Two of these join the wheels of a light toy car, so 200,000 are made a year. Measured from the axle's middle, the treads are centred at ±30.5 mm, and each wheel has a blind bore of 1.94 mm whose floor lies at ±34 mm. The axle turns in two thin steel brackets, at -14.1 and +16.5 mm, with holes of 2.15 mm, and drag there must be as low as possible. Collars or a gear with bores of 1.92 to 1.94 mm are also pressed on by hand. All these moulded bores may vary by ±0.032 mm. When a child leans on the middle of the car, a wheel pushes up with about 14 N; on a corner it is 30 N.

Bending sets the material. The wheel on the long side stands 16.4 mm from its bracket, so 14 N makes about 230 N mm. On a 2 mm rod (0.785 mm³) that is 290 MPa. Soft mild steel would stay bent; hard-drawn C45 wire springs back. At 30 N it sees 630 MPa, near its limit, which has to be tested.

The diameter of 2 mm leaves 0.15 mm of play in the brackets and 0.06 to 0.08 mm of grip in the plastic bores, all at nominal size. I hold the wire to +0/-0.026 mm before plating, so that the thinnest wire still grips in the widest wheel bore, but only by 0.06 - 0.026 - 0.032 = 0.002 mm plus what the plating adds. Whether a wheel stays on with so little has to be tested.

The rod is 68 mm long, so its ends rest on the floors of the wheel bores and set the track without measuring. It is plain from end to end, cut and pointed in a header. The 0.3 mm chamfers start it in the tight bores. Nickel plating gives a smooth, rust-resistant surface to run in the brackets.

CAD program (CadQuery, mm):

```python
"""Axle. Along z, about its middle."""

import cadquery as cq

LEAD_IN = 0.3  # chamfer of both ends
AXLE_D = 2  # the standard 2 mm toy axle, plain from end to end
AXLE_L = 68  # the ends lie on the floors of the hubs

result = (
    cq.Workplane("XY")
    .circle(AXLE_D / 2)
    .extrude(AXLE_L / 2, both=True)
    .faces("<Z or >Z")
    .edges()
    .chamfer(LEAD_IN)
)
```
